Buffer must not creep under a plate electrode that lies loose in a PBT-GF30 tray, and the tray needs soft feet for the bench; one part does both. With z = 0 at the middle of the floor's upper face, the tray is 145 x 187 mm inside, its floor 3 mm thick with six 3 mm holes at x = ±67.5, y = -80, 0 and 80, and its lower rim at z -6. The electrode, 128 x 169 mm, lies flush in a bed 1 mm larger all round, with a 16 mm wide tab rising at the rear, and needs 110 x 145 mm bare. A lid's rubber edge comes down to z 1.1. It is washed in water and 70% ethanol, and 3,000 a year are made.

Glue or a loose ring would leave crevices for buffer, so I mould this in TPE straight onto the tray with the electrode in its bed.

The rubber laps 3 mm over the plate's edge, which leaves 122 x 163 mm bare. From there it runs out to the tray's walls. It also fills the 1 mm round the plate, where it gives way as the metal grows. It stands 1 mm above the floor, just under the lid's rubber at 1.1 mm.

TPE does not bond reliably to bare titanium, so the part holds by its shape. It passes through the six holes and spreads below the floor into feet, 9 mm across at the root and 5 mm at the tip. These can't pull back through 3 mm holes. They end 1.3 mm below the tray's rim, so the tray stands on rubber.

Shape holds the rubber but does not seal it. Nothing presses the 3 mm lap onto the plate: the lid's rubber stops 0.1 mm above it, and the six holes all lie along the sides. With shape alone, buffer would creep under the plate, so the rubber is bonded as well. Before moulding, the outer 3 mm of the plate's upper face, its edge and the tab all round, both faces and both sides, up to z 1 are blasted and coated with a primer that bonds the TPE to titanium; a mask keeps the bare 122 x 163 mm clean. The TPE is a grade that bonds to PBT, which shuts the way round by the tray's walls. I choose both to withstand water and 70% ethanol.

The model, in build123d:

```python
"""Tray gasket."""

from math import atan, degrees, radians, tan
from build123d import *

WALL, DRAFT, LEAST_DRAFT, STEEL = 3, 1, 0.6, 1
TRAY_W = 151
TRAY_L = 193
TRAY_FLOOR = 7.5
TRAY_RIM = 41.2
TOP_Z = 44
PLATE_W, PLATE_L, PLATE_T, PLATE_R, TAB_Y, TAB_BEND, TAB_R = 128, 169, 0.8, 5, 91.5, 1.6, 2.5
ANODE_TABS = ([0], 16, 21.3)
PLATE_PLAY, LAP, LEAD_IN = 1, 3, (1.5, 3)  # room round an electrode, the rubber's lap over it, the chamfer of the tray's rim
GASKET_T, KEY_D, FOOT_Z, STUDS = 1, 3, 0.2, [(x, y) for x in (-67.5, 67.5) for y in (-80, 0, 80)]


def prism(width, length, z0, z1, radius=0, draft=DRAFT):
    """A drafted block, width x length at z0, that narrows toward z1."""
    with BuildPart() as p:
        with BuildSketch(Plane((0, 0, z0), x_dir=(1, 0, 0), z_dir=(0, 0, z1 - z0))):
            RectangleRounded(width, length, radius) if radius else Rectangle(width, length)
        extrude(amount=abs(z1 - z0), taper=draft)
    return p.part


def peg(d, z0, z1, draft=DRAFT):
    """A drafted boss or core pin that stands on z0 and is d across at its tip, z1."""
    plane, h = Plane((0, 0, z0), x_dir=(1, 0, 0), z_dir=(0, 0, z1 - z0)), abs(z1 - z0)
    return Solid.make_cone(d / 2 + h * tan(radians(draft)), d / 2, h, plane) if draft else Solid.make_cylinder(d / 2, h, plane)


def bent(points, thickness, width, inner=STEEL):
    """Sheet along the middle line points (y, z), bent at an inner radius."""
    with BuildPart() as p:
        with BuildSketch(Plane.YZ):
            with BuildLine():
                FilletPolyline(*points, radius=inner + thickness / 2)
            trace(line_width=thickness)
        extrude(amount=width / 2, both=True)
    return p.part


def tray_room():
    """The tray's inside, with the chamfer that leads the lid in; on the higher front wall this starts higher."""
    less, slope = 2 * WALL - 2 * (TOP_Z - TRAY_FLOOR) * tan(radians(LEAST_DRAFT)), LEAD_IN[0] / LEAD_IN[1]
    step = (TOP_Z - TRAY_RIM) * slope
    wider = LEAD_IN[0] + step
    with BuildPart() as p:
        add(prism(TRAY_W - less, TRAY_L - less, TOP_Z, TRAY_FLOOR, 4, LEAST_DRAFT))
        add(Pos(0, step / 2) * prism(TRAY_W - less + 2 * wider, TRAY_L - less + 2 * wider - step, TOP_Z, TOP_Z - 8, 4 + wider, degrees(atan(slope))))
    return p.part


def bed(places, width):
    """The recess in which an electrode lies, free to grow with the heat."""
    with BuildPart() as p:
        with BuildSketch():
            RectangleRounded(PLATE_W + 2 * PLATE_PLAY, PLATE_L + 2 * PLATE_PLAY, PLATE_R + PLATE_PLAY)
            with Locations(*[(x, 0) for x in places]):
                Rectangle(width + 2 * PLATE_PLAY, TAB_Y + PLATE_PLAY, align=(Align.CENTER, Align.MIN))
        extrude(amount=PLATE_T)
    return p.part


def electrode(places, width, height):
    """A plate with contact tabs bent up behind it."""
    y, z = TAB_Y - PLATE_T / 2, PLATE_T / 2
    with BuildPart() as p:
        add(prism(PLATE_W, PLATE_L, 0, PLATE_T, PLATE_R, 0))
        with Locations(*[(x, 0) for x in places]):
            add(bent([(PLATE_L / 2, z), (y, z), (y, height)], PLATE_T, width, TAB_BEND))
        fillet(p.edges().filter_by(Axis.Y).group_by(Axis.Z)[-1], TAB_R)
    return p.part


def make_anode():
    return electrode(*ANODE_TABS)


def bare_face():
    """What the rubber leaves free of an electrode."""
    return prism(PLATE_W - 2 * LAP, PLATE_L - 2 * LAP, -GASKET_T, GASKET_T, 4, 0)


with BuildPart() as p:
    add(Pos(Z=-TRAY_FLOOR) * tray_room())
    split(bisect_by=Plane.XY.offset(GASKET_T), keep=Keep.BOTTOM)
    add(Pos(Z=-PLATE_T) * bed(*ANODE_TABS[:2]))
    add([bare_face(), Pos(Z=-PLATE_T) * make_anode()], mode=Mode.SUBTRACT)  # the plate and its tab are primed wherever the rubber touches them
    with Locations(*STUDS):  # it runs through the floor and forms the tray's feet
        add([peg(KEY_D, 0, -WALL, 0), peg(5, -WALL, FOOT_Z - TRAY_FLOOR, 25)])

result = p.part
```
